We need the front half of the engine cover for a radio-controlled mulcher. It keeps brush off a hot diesel, lets air through and comes off for service.

Datum: the front end of the top face of the two side rails; x runs forward along the rails, z square to them. The rear cover meets this one on a line that starts at x -385 and leans back 20°. Its outside is 720 mm wide and 362 mm high, with 170 mm shoulders, and the two must run flush. In front stands a hoop, on a line from x 0 that leans back 6°. A frame behind each flank offers M8 threads at (-373, 22), (-22, 22), (-38, 170) and (-427, 170). The exhaust comes out on the right at (-165, 210); it is a 50 mm pipe that bends down and back, and where it passes the cover, it stays within a 91 mm circle, seen from the side. It draws out to the right once its one M8 screw is undone.

Branches scrape along it, and renters lean on it.

The section is fixed by the rear cover, and it has only two large shoulders. One sheet can therefore be laser cut flat and rolled, with no press tool. I take DC01, 2 mm thick: it rolls easily, a dent can be beaten out, and powder coating protects it.

The edges follow the two leaning lines, each 1.5 mm short, and the foot stays 3 mm above the rails. The sheet then doesn't rub on its neighbours. Four 9 mm holes in each flank meet the M8 threads.

Heat leaves through slots 13 mm wide: two rows of nine in each flank, and four rows round each shoulder, where hot air gathers. Sticks thicker than that stay out. All are cut in the flat sheet, so they add only laser time.

On the right a slot 55 mm wide and 75 mm long passes the exhaust with about 2 mm to spare, and the shoulder slots nearest to it are left out. Its middle is at (-171, 202), and its length slopes down to the rear at 51°, the way the pipe bends. The pipe is drawn out before the cover is lifted off.

A round hole centred on the pipe's straight part, at (-165, 210), would have to be 96 mm wide, and it wouldn't keep brush out: above and ahead of the 50 mm pipe it would leave a gap of up to 34 mm, where the slots allow 13 mm. Centred where the slot is, a 75 mm hole would do, but it would also leave 12.5 mm open on each side of the pipe, where the slot leaves 2.5 mm. Above and ahead of the pipe, the slot's gap is about 15 mm, seen from the side. Straight from the sheet's edge to the slanting pipe it is about 13 mm, as in the slots.

CAD program (CadQuery, mm):

```python
"""Front hood."""

from math import cos, hypot, radians, sin, tan
import cadquery as cq

SIDES = (-1, 1)  # right, left
FORWARD = (1, 0, 0)
RIGHT = (0, -1, 0)
THROUGH = 2000
CLEAR = {3: 3.4, 4: 4.5, 6: 6.6, 8: 9, 10: 11, 12: 13.5, 16: 17.5, 20: 21}  # ISO 273 clearance holes
HOOD_DATUM, HOOD_SLOPE = (725, 0, 690), 6
HOOD = cq.Location(HOOD_DATUM, (0, 1, 0), HOOD_SLOPE)
HOOD_Y, HOOD_H, HOOD_R, HOOD_T, HOOD_GAP = 360, 362, 170, 2, 3
HOOD_SEAM = -385
HOOD_SEAM_LEAN = 20
VENT_W, VENT_PITCH, VENT_LEAN = 13, 32, 30
SIDE_VENT_L = 62
SIDE_VENT_ROWS = (46, 110)
FRONT_VENTS = 9
VENT_MARGIN, SHOULDER_VENT_L = 66, 72
FRONT_SHOULDER_VENTS = [(10, 0, 11), (34, 0, 11), (57, 0, 12), (80, 0, 12)]
HOOD_SCREW_EDGE, HOOD_SCREW_HS = 20, (22, 130, 170)
TAIL_PIPE = (583, 916)
TAIL_SLOT, TAIL_SLOT_LEAN = (75, 55), 51  # length and width; it slopes down to the rear, as the exhaust bends
TAIL_VENT_GAP = 96  # no shoulder slot has its middle nearer to the exhaust


def polar(radius, angle, centre=(0, 0)):
    return centre[0] + radius * cos(radians(angle)), centre[1] + radius * sin(radians(angle))


def span(a, b):
    return hypot(b[0] - a[0], b[1] - a[1])


def side_view(place, x, z):
    return (place * cq.Location((x, 0, z))).toTuple()[0][::2]


def hood_edge(foot, lean, height):
    """x of a raked edge of the hood at that height."""
    return foot - height * tan(radians(lean))


SEAM_EDGE = (HOOD_SEAM, HOOD_SEAM_LEAN)
FRONT_EDGE = (0, HOOD_SLOPE)


def hood_field(back, front, low, high, inset=HOOD_GAP / 2):
    """Corners of the field between two raked edges."""
    return [
        (hood_edge(*back, low) + inset, low),
        (hood_edge(*front, low) - inset, low),
        (hood_edge(*front, high) - inset, high),
        (hood_edge(*back, high) + inset, high),
    ]


FRONT_HOOD_SCREWS = hood_field(SEAM_EDGE, FRONT_EDGE, *HOOD_SCREW_HS[::2], HOOD_SCREW_EDGE)
TAIL_AXIS = side_view(HOOD.inverse, *TAIL_PIPE)
TAIL_SLOT_AT = polar((TAIL_SLOT[1] - TAIL_SLOT[0]) / 2, TAIL_SLOT_LEAN, TAIL_AXIS)  # the slot's upper end lies round the pipe's straight part


def vent(place, length, width, angle, depth=25):
    """The room of a slot, square to the sheet at that place."""
    return cq.Workplane(place).slot2D(length, width, angle).extrude(depth, both=True).val()


def sheet_from(skin, cuts, thickness):
    """Trims an outer skin and gives it its thickness inward, so that every edge is square to the sheet."""
    panels = [
        cq.Solid.makeSolid(face.thicken(-thickness).Shells()[0])
        for panel in skin
        for face in panel.cut(*cuts).Faces()
    ]
    sheet = cq.Workplane(obj=panels[0])
    for panel in panels[1:]:
        sheet = sheet.union(cq.Workplane(obj=panel))
    return sheet


def shoulder_vents(rows):
    """Slots round both shoulders, counted from the seam forward."""
    rooms = []
    for s in SIDES:
        for angle, first, last in rows:
            y, z = polar(HOOD_R, angle, (HOOD_Y - HOOD_R, HOOD_H - HOOD_R))
            for k in range(first, last):
                x = hood_edge(*SEAM_EDGE, z) + VENT_MARGIN - VENT_PITCH / 2 + k * VENT_PITCH
                if s > 0 or span((x, z), TAIL_AXIS) > TAIL_VENT_GAP:
                    place = cq.Plane(
                        origin=(x, s * y, z),
                        xDir=FORWARD,
                        normal=(0, s * cos(radians(angle)), sin(radians(angle))),
                    )
                    rooms.append(vent(place, SHOULDER_VENT_L - 8, VENT_W, 90 - s * VENT_LEAN))
    return rooms


def hood_skin(field):
    form = (
        cq.Workplane("YZ")
        .moveTo(HOOD_Y, 0)
        .lineTo(HOOD_Y, HOOD_H - HOOD_R)
        .tangentArcPoint((HOOD_Y - HOOD_R, HOOD_H), relative=False)
        .lineTo(HOOD_R - HOOD_Y, HOOD_H)
        .tangentArcPoint((-HOOD_Y, HOOD_H - HOOD_R), relative=False)
        .lineTo(-HOOD_Y, 0)
        .close()
        .extrude(-THROUGH)
        .intersect(cq.Workplane("XZ").polyline(field).close().extrude(THROUGH, both=True))
    )
    return [f for f in form.faces().vals() if abs(f.normalAt().x) < 0.01 and f.normalAt().z > -0.5]


cuts = shoulder_vents(FRONT_SHOULDER_VENTS)
cuts += cq.Workplane("XZ").pushPoints(FRONT_HOOD_SCREWS).circle(CLEAR[8] / 2).extrude(THROUGH, both=True).solids().vals()
cuts += (
    cq.Workplane("XZ")
    .pushPoints([
        (hood_edge(*SEAM_EDGE, z) + VENT_MARGIN + k * VENT_PITCH, z)
        for z in SIDE_VENT_ROWS
        for k in range(FRONT_VENTS)
    ])
    .slot2D(SIDE_VENT_L, VENT_W, 90 + VENT_LEAN)
    .extrude(THROUGH, both=True)
    .solids()
    .vals()
)
tail_place = cq.Plane(origin=(TAIL_SLOT_AT[0], -HOOD_Y, TAIL_SLOT_AT[1]), xDir=FORWARD, normal=RIGHT)
cuts.append(vent(tail_place, *TAIL_SLOT, TAIL_SLOT_LEAN))

result = sheet_from(hood_skin(hood_field(SEAM_EDGE, FRONT_EDGE, HOOD_GAP, HOOD_H + 1)), cuts, HOOD_T)
```
